The disc shuts a DN80 pipe by turning 90° inside a rubber liner. Positions are from the centre, along the vertical stem.

The liner has an 80 mm bore, 6.5 mm thick, and wants about a tenth of squeeze. Around the stem it has flats 38.8 mm above and below the centre, to be squeezed by 0.8 mm. The stem comes in from above at Ø13.96. From 14 to 36.6 mm below the centre it is a 12 mm square with its corners on that diameter, then it tapers to a Ø11.96 tip that goes on below.

Shut, the disc holds 10 bar, about 5,000 N; stuck, it sees 65 Nm from the stem. The medium may be oil, fuel, water or dilute cleaning acid, up to 150 °C. Keep the flow as free as you can. 6,000 a year.

Wetted on all sides by water and acid, the disc is 316. Investment casting gives it a thin web and round edges that would be slow to mill.

The rim is part of an 81.3 mm sphere, so it squeezes the liner by 0.65 mm. Its edges are rounded to 1.5 mm and polished so that they don't cut the rubber. The web tapers from 7.5 mm beside the hub to 4.6 mm at the sides. At 10 bar the part outside the hub bends it with about 21.5 Nm, or 30 MPa over 77 × 7.5 mm.

The hub is 20 mm across, which leaves 2.9 mm round the stem, and flares toward its ends. They are faced 79.2 mm apart to press on the liner's flats. A 14.1 mm bore from above meets a broached 12.08 mm square, 25.6 mm long, so the stem slides straight through.

CAD program (build123d, mm):

```python
"""Disc."""

from build123d import *

DISC_D, WEB_T, RIM_T, HUB_D, HUB_END_D, HUB_Z = 81.3, 8, 4.5, 20, 26, 39.6
RIM_R = 1.5  # the rim's polished edges
RUN = 0.04
DRIVE, DRIVE_Z, HUB_BORE = 12, -14, 14.1  # the square that drives the disc, from DRIVE_Z down
UP = (Align.CENTER, Align.CENTER, Align.MIN)


def outline(points):
    """A closed face through (u, v) or (u, v, corner radius)."""
    with BuildSketch() as sketch:
        Polygon(*[p[:2] for p in points], align=None)
        for u, v, radius in (p for p in points if len(p) == 3):
            fillet(sketch.vertices().sort_by_distance((u, v))[0], radius)
    return sketch.sketch


def turned(points):
    """The (r, z) outline revolved about z."""
    with BuildPart() as part:
        with BuildSketch(Plane.XZ):
            add(outline(points))
        revolve(axis=Axis.Z)
    return part.part


def squared(flats, corners):
    """A square whose corners are cut by a circle."""
    with BuildSketch() as sketch:
        Rectangle(flats, flats)
        Circle(corners / 2, mode=Mode.INTERSECT)
    return sketch.sketch


def both_sides(points):
    return [*points, *[(-p[0], *p[1:]) for p in reversed(points)]]


def disc_casting(stock=0, edge=RIM_R):
    """A web that thins toward its rim, on a hub that flares at both ends; the rim is part of a sphere, and its edges are round."""
    r, end, hub, flare = DISC_D / 2 + 1, DISC_D / 2 + 2, HUB_D / 2, HUB_END_D / 2
    with BuildPart() as disc:
        with BuildSketch():
            add(outline(both_sides([(hub / 2, -WEB_T / 2), (r, -RIM_T / 2), (r, RIM_T / 2), (hub / 2, WEB_T / 2)])))
        extrude(amount=end, both=True)
        web = disc.part
        column = turned([(0, -end), (flare, -end), (flare, 5 - HUB_Z, 8), (hub, 15 - HUB_Z, 20), (hub, HUB_Z - 15, 20), (flare, HUB_Z - 5, 8), (flare, end), (0, end)])
        add(column)
        fillet(new_edges(web, column, combined=disc.part).filter_by(lambda e: abs(e.center().Z) < end - 0.1), 4)
        Sphere(DISC_D / 2 + stock, mode=Mode.INTERSECT)
        fillet(disc.faces().filter_by(GeomType.SPHERE).edges().filter_by(lambda e: abs(e.center().Y) > 1), edge)
    return disc.part


with BuildPart() as disc:
    add(disc_casting())
    Box(2 * DISC_D, 2 * DISC_D, 2 * HUB_Z, mode=Mode.INTERSECT)
    with Locations((0, 0, DRIVE_Z)):
        Cylinder(HUB_BORE / 2, DISC_D, align=UP, mode=Mode.SUBTRACT)
    with BuildSketch():
        add(squared(DRIVE + 2 * RUN, HUB_BORE))  # drive square
    extrude(amount=DISC_D, both=True, mode=Mode.SUBTRACT)

result = disc.part
```
